Cover for one lower corner of a pool cleaner's side. It hides the axle screw and a cover screw, takes the scuffs along pool walls, and must come off for repairs without damage. Distances run from mid-length toward the corner, and heights from the floor.

- The side cover's face is a cylinder of 230 radius, 242.5 from the machine's middle at height 74, with its edges rounded by 8. Its wall is 2.8.
- The cover's outline, taken 242 from the machine's middle and to sharp corners: lower edge 33.3 high; end 206.7 along at the bottom and 211.8 at height 92.4; upper edge from there to height 107 at 160 along and 114 at 120. The two corners at the end are rounded by 26, and the outline widens toward the machine.
- Screw wells to hide: 171 along, 56 high, 10.8 across; and 119 along, 45 high, 9.9 across.
- Three bars in that wall, each 1.9 wide between two openings 10.6 tall, are there to hold it: at 137.2 along, 72 high; 191.9, 76; and 186.9, 47.
- The 3.2 wide opening lies on the corner side of the first bar and on the inner side of the other two.
- Sun, chlorine. 40,000 a year.

Three hooks hold the cap, so it needs no screws of its own. The first catches its bar from the corner side and the other two from the inner side, so the cap can't slide off either way. Each hook is 8 mm wide and overlaps its bar by about half a millimetre, which lets it spring past and be released again.

PP suits hooks that bend and a surface that gets scraped. It must be a UV-stabilised grade, since plain PP turns brittle in the sun. The shell is about 2 mm thick and follows the side cover's curve with 0.15 mm between them. Its outline runs far enough inward to hide both screw wells.

It is injection moulded. A slot through the shell over each barb lets a blade of the cavity form the catching face, so the tool needs no slides. Through the same slots and the opening beyond each bar, a thin bent tool can push the barbs free from outside.

CAD program (CadQuery, mm):

```python
"""Mirrored cap.

x runs outward from the machine's middle, y along it from mid-length, z up from the floor.
All is drawn with the corner toward +y; the last step mirrors it, so the finished cap lies at negative y.
"""

import math
import cadquery as cq

DRAFT = 1.0
COVER_X, COVER_CROWN, COVER_EDGE, COVER_WALL = 242.5, 230, 8, 2.8
COVER_SECTIONS = {
    168: [(0, 30), (210, 30, 27), (216, 107, 30), (160, 126, 150), (92, 160, 60), (0, 164, 600)],
    207: [(0, 31.5), (208.5, 31.5, 26.5), (214, 100, 28), (160, 117, 150), (92, 149, 90), (0, 153, 600)],
    246: [(0, 33.5), (206.5, 33.5, 26), (211.5, 91.5, 26), (160, 106, 150), (104, 114, 200), (0, 116, 600)]}
CAP_EDGE = [(160, 140), (123, 122, 8), (121, 101, 6), (127, 93, 4), (127, 76, 20), (123, 56, 3), (112, 53, 3), (107, 20), (240, 20), (240, 140)]
CAP_SLOTS, CAP_BACK, CAP_WALL = [(136, 72, -1), (193, 76, 1), (188, 47, 1)], 231, 2.2  # (y, z, the way its hook catches)


def both(half):
    """The whole of an outline that is symmetric about its first coordinate."""
    return list(half) + [(-p[0], *p[1:]) for p in reversed(half) if p[0]]


def outline(x, corners, grow=0.0):
    """A closed wire at x through corners (y, z) or (y, z, radius), moved outward by grow."""
    points = [cq.Vector(*c[:2]) for c in corners]
    turn = math.copysign(1, sum(a.cross(b).z for a, b in zip(points, points[1:] + points[:1])))
    ends = []
    for k, (p, c) in enumerate(zip(points, corners)):
        a, b = (p - points[k - 1]).normalized(), (points[(k + 1) % len(points)] - p).normalized()
        bend = math.atan2(a.cross(b).z, a.dot(b))
        if abs(bend) < 1e-6:
            continue
        out = cq.Vector(a.y + b.y, -a.x - b.x).normalized() * turn
        p, convex = p + out * (grow / math.cos(bend / 2)), math.copysign(1, bend * turn)
        r = max(c[2] + convex * grow, 0.4) if len(c) > 2 else 0
        reach = r * math.tan(abs(bend) / 2)
        ends.append((p - a * reach, p - out * (convex * r * (1 / math.cos(bend / 2) - 1)), p + b * reach, r))
    wire = cq.Workplane("YZ", origin=(x, 0, 0)).moveTo(ends[0][0].x, ends[0][0].y)
    for k, (start, middle, end, r) in enumerate(ends):
        if k:
            wire = wire.lineTo(start.x, start.y)
        if r:
            wire = wire.threePointArc((middle.x, middle.y), (end.x, end.y))
    return wire.close()


def slope(degrees):
    return math.tan(math.radians(degrees))


def cover_skin(inset=0.0):
    """The crowned outside of a side cover, from its face to the chassis."""
    sections = [outline(x - inset / 3, both(half), -inset).val() for x, half in COVER_SECTIONS.items()]
    crown = (
        cq.Workplane(cq.Plane((COVER_X - COVER_CROWN, 250, 74), (-1, 0, 0), (0, -1, 0)))
        .circle(COVER_CROWN - inset)
        .extrude(500)
    )
    return (
        cq.Workplane(obj=cq.Solid.makeLoft(sections))
        .intersect(crown)
        .faces(">X")
        .edges()
        .fillet(COVER_EDGE - inset)
    )


def cover_face(z, inset=0.0):
    """How far out the side cover's face stands at height z."""
    return COVER_X - COVER_CROWN + math.sqrt((COVER_CROWN - inset) ** 2 - (z - 74) ** 2)


def cap_catch(z):
    return min(cover_face(z + dz, COVER_WALL) for dz in (-4, 4)) - 0.1


def cap_slot(y, z):
    """The opening over a hook's barb."""
    length = 290 - cap_catch(z)
    grow = 2 * length * slope(DRAFT)
    return (
        cq.Workplane("YZ", origin=(cap_catch(z), y, z))
        .rect(4.4, 10)
        .workplane(offset=length)
        .rect(4.4 + grow, 10 + grow)
        .loft(ruled=True)
    )


def corner_cap():
    cap = (
        cover_skin(-CAP_WALL)
        .intersect(outline(CAP_BACK, CAP_EDGE).extrude(260 - CAP_BACK))
        .cut(cover_skin(-0.15))
    )
    for y, z, way in CAP_SLOTS:
        root, catch = cover_face(z) + 1.2, cap_catch(z)
        hook = [(root, 1.55), (catch - 0.6, 1.55), (catch - 3, 2.45), (catch - 3, 3.15), (root, 3.4)]
        barb = (
            cq.Workplane("XY", origin=(0, 0, z - 4))
            .polyline([(x, y - way * v) for x, v in hook])
            .close()
            .extrude(8)
        )
        cap = cap.union(barb).cut(cap_slot(y, z))
    return cap


result = corner_cap().mirror("XZ")
```
